On a grapple's cylinder, oil passes from a safety valve to the port at the closed end. The line between them must not burst or be torn, since the valve can't hold a load if this line fails.

- Two fittings face each other on one axis, their nuts 12 mm apart. Each takes a 10 mm outside diameter tube, 15 mm deep from the nut's outer face, and grips it with a cutting ring.
- The port is welded on, so the spacing can differ slightly from one cylinder to the next.
- 200 bar, peaks of 250. Hydraulic oil flows in at up to 20 l/min, and back at up to 30 l/min when the jaws open.
- The line also helps to carry the valve, which weighs 0.33 kg.
- Rain and mud; 200 a year.

A hose would be one more thing to burst, and over 12 mm it couldn't bend anyway. A straight steel pipe is safer and also holds the valve.

The length is the gap plus both seats: 12 + 2 x 15 = 42 mm. That fills both seats to their stops, so the cutting rings can't take up differences in spacing. If the fittings sit closer, the pipe won't go in; if they sit further apart, an end stands off its stop and its ring may not bite properly. So 42 mm as drawn is only the nominal length: each pipe must be sawn to the distance from stop to stop, measured on its own cylinder with the valve in place and the nuts off. The gap between the nuts is no guide at that point, since each nut still moves about 2 mm as its ring bites.

I choose a 1.5 mm wall, which leaves a 7 mm bore. At 250 bar the wall sees 25 x 7 / (2 x 1.5) = 58 MPa, a quarter of the yield of mild steel S235. That steel is also soft enough for the ring to bite. The oil runs in at 8.7 m/s and back at up to 13 m/s. That is too fast for a long line, but acceptable over 42 mm.

The pipe is sawn square at assembly, from tube that is already zinc plated against rust, then deburred by hand and blown clean. The bare cut ends lie inside the fittings, in oil.

The part in FreeCAD (millimetres):

```python
"""Base pipe."""

import FreeCAD as App
import Part
from FreeCAD import Vector

FLOOR = 40
PORT = FLOOR + 8
BLOCK_FACE = 31
NUT_L = 15
WASHER_T = 2.03
UNION_REACH = 24
VALVE_L = 62
VALVE_AT = 174
PIPE_D, PIPE_WALL = 10, 1.5
FITTED = BLOCK_FACE + WASHER_T + UNION_REACH  # from the port to the end of its nut
BASE_PIPE = abs(PORT - VALVE_AT) - VALVE_L / 2 - WASHER_T - UNION_REACH - FITTED + 2 * NUT_L  # nominal: the gap between the nuts plus both seats
outer = PIPE_D
inner = PIPE_D - 2 * PIPE_WALL

piece = Part.makeCylinder(outer / 2, BASE_PIPE)
bore = Part.makeCylinder(inner / 2, BASE_PIPE + 2, Vector(0, 0, -1))

result = piece.cut(bore)
Part.show(result)
```
